Six pins on each tool are kept in by the same small collar, which makes 1,800 a year. The pins are 4 or 5 mm across, with a flat end and an M2 thread in it. A model hexagon bolt, M2 × 5, 3 mm over the flats and with a 1.4 mm high head, holds the collar on; it needs at least 4 mm of thread in the pin, and a spanner must still get hold of the head. On two of the pins the collar also bears on the fork around a 5 mm hole and stops it spreading, with up to 380 N. Hands and hoses brush past, and the tool lives in wet dust.

It's a washer with a job, so I part it off 303 bar: no rust, quick to turn, and one size for all six pins.

At 7 mm across it overlaps a 5 mm hole by 1 mm all round. That ring has 18.8 mm² of area, so 380 N presses at 20 MPa.

The thickness is 1.3 mm, with a recess 0.6 mm deep for the bolt head. This leaves a 0.7 mm floor, and the 5 mm bolt still gets 4.3 mm of thread. The head would have to shear that floor round its rim, 3 mm × π × 0.7 mm, at about 58 MPa, which is no trouble. Half the head stays proud for the spanner, and the 4.4 mm recess clears its corners.

The bolt hole is 2.2 mm, and the outer edge has a 0.3 mm chamfer so it doesn't catch hoses or fingers.

CAD program (CadQuery, mm):

```python
"""Pin collar."""

import cadquery as cq

CLEAR = {1.6: 1.8, 2: 2.2, 2.5: 2.8, 3: 3.4}
EDGE = 0.3
PIN_HEAD_D = 7
COLLAR_T, COLLAR_RECESS_D, COLLAR_RECESS = 1.3, 4.4, 0.6

collar = (
    cq.Workplane("XY")
    .circle(PIN_HEAD_D / 2)
    .extrude(COLLAR_T)
    .faces(">Z")
    .edges()
    .chamfer(EDGE)
    .faces(">Z")
    .workplane()
    .cboreHole(CLEAR[2], COLLAR_RECESS_D, COLLAR_RECESS)
)

result = collar
```
